Two of these hold a racing drone's camera between them, 19 mm apart, and let the pilot set its tilt over at least 60 degrees. Take the datum at the cage's middle, on top of its floor plate. The floor has a round-ended slot 5.1 x 1.6 mm centred 25.5 mm ahead. The roof plate's underside is 30 mm up, with the same slot 21.7 mm ahead and its front edge 26.5 mm ahead. Both plates are 2 mm thick and are pulled onto 30 mm posts by screws. The camera has M2 side holes, a pivot and a second hole 7 mm away, or 4 mm on some makes. It should sit behind some protection when the nose hits a gate. Yearly need: 2,000.

No screw is needed to hold this plate if the cage can clamp it. Its shoulders are 30.05 mm apart, 0.05 mm more than the posts, so tightening the roof grips it. Tabs 4 mm long, with 0.3 mm lead-in chamfers, locate it in both slots. Drilled 1.6 mm reliefs beside the tabs let the shoulders seat fully.

It is routed from 1.5 mm phenolic laminate. The 1.6 mm slots are 0.1 mm wider, but their round ends close on the tabs' corners and leave only about 0.02 mm of play sideways. Sheet over 1.52 mm binds there, and stock sheet varies by more than that, so it must be sorted to 1.5 mm at most.

The pivot hole is 30 mm ahead and 19.5 mm up, and the sheet reaches about 14.5 mm further forward beside the camera to shield it. A 2.2 mm wide slot at 7 mm radius sweeps 90 degrees. For the other cameras, one slot at 4 mm radius sweeps 145 degrees. Two short slots of 30 and 35 degrees, with 80 degrees of sheet left between them, would fall short of the 60 asked. Necks of about 4 mm, between the ends of the 4 mm slot and those of the 7 mm one, carry the pivot.

CAD program (build123d, mm):

```python
"""Camera plate. x: distance behind the cage's middle, so ahead is negative; y: height, with the top of the floor plate at 8."""

import math
from build123d import *

FLOOR = 8  # top of the floor plate above this program's origin
CAGE_H = 30
ROOF = FLOOR + CAGE_H
M2_CLOSE = 2.2  # ISO 273 fine
PLAY = 0.1  # a relief cuts half of this past its corner
RELIEF_D = 1.6  # at the inside corners beside the tabs and at the step
PLATE_T = 2
CAMERA_T = 1.5
TAB_L = 4
TAB_LEAD_IN = 0.3
SHOULDER_PINCH = 0.05  # the shoulders stand this much higher than the posts, so that the plate screws clamp them
TOP_TAB_Y = -21.7
BOTTOM_TAB_Y = -25.5
CAMERA_STEP = -26.8
CAMERA_FRONT = [(-34.5, ROOF + PLATE_T, 1), (-44.7, 30.5, 1), (-40.7, 20.2, 1), (-32.5, 16, 6)]
CAMERA_TOE, CAMERA_HEEL, CAMERA_REAR = -30.8, -19.5, -17  # ends of the sole, and of the shoulder under the top plate
CAMERA_HOLLOW, CAMERA_HORN = (-21.5, 20), (-15.8, 32.5)  # the back is an arc from the heel through these
PIVOT = (-30, 27.5)
TILT_SLOTS = [(7, 100, 90), (4, 255, 145)]  # radius, first angle, sweep; the necks between their ends carry the pivot


def rounded_polygon(corners):
    """A sketch through corners (x, y, radius)."""
    points = [c[:2] for c in corners]
    area = sum(a[0] * b[1] - b[0] * a[1] for a, b in zip(points, points[1:] + points[:1]))
    with BuildSketch() as shape:
        Polygon(*(points if area > 0 else points[::-1]), align=None)
        for x, y, radius in corners:
            if radius:
                fillet(shape.vertices().sort_by_distance((x, y, 0))[0], radius)
    return shape.sketch


def relief_at(x, y, way_x, way_y):
    """Centre of the relief that clears the inside corner x, y, which is open toward way_x, way_y."""
    step = (RELIEF_D / 2 - PLAY / 2) / math.sqrt(2)
    return x + way_x * step, y + way_y * step


sole, shoulder = FLOOR - SHOULDER_PINCH / 2, ROOF + SHOULDER_PINCH / 2
toe, heel, top = (CAMERA_TOE, sole), (CAMERA_HEEL, sole), (CAMERA_REAR, shoulder)
corners = [(CAMERA_STEP, shoulder, 0), (CAMERA_STEP, ROOF + PLATE_T, 0), *CAMERA_FRONT, *[(*p, 0) for p in (toe, heel, CAMERA_HORN, top)]]
reliefs = [relief_at(CAMERA_STEP, shoulder, 1, 1)]
reliefs += [relief_at(TOP_TAB_Y + end * TAB_L / 2, shoulder, end, 1) for end in (-1, 1)]
reliefs += [relief_at(BOTTOM_TAB_Y + end * TAB_L / 2, sole, end, -1) for end in (-1, 1)]
with BuildSketch() as tab:
    Rectangle(TAB_L, 2 * PLATE_T)
    chamfer(tab.vertices(), TAB_LEAD_IN)
with BuildPart() as plate:
    with BuildSketch():
        add(rounded_polygon(corners))
        with BuildLine():
            ThreePointArc(heel, CAMERA_HOLLOW, CAMERA_HORN)
            Line(CAMERA_HORN, heel)
        make_face(mode=Mode.SUBTRACT)
        with Locations((TOP_TAB_Y, ROOF), (BOTTOM_TAB_Y, FLOOR)):
            add(tab.sketch)
        with Locations(*reliefs):
            Circle(RELIEF_D / 2, mode=Mode.SUBTRACT)
        for radius, first, sweep in TILT_SLOTS:
            with BuildLine(mode=Mode.PRIVATE) as arc:
                CenterArc(PIVOT, radius, first, sweep)
            SlotArc(arc.edge(), M2_CLOSE, mode=Mode.SUBTRACT)
    extrude(amount=CAMERA_T)
    with Locations(PIVOT):
        Hole(M2_CLOSE / 2)

result = plate.part
```
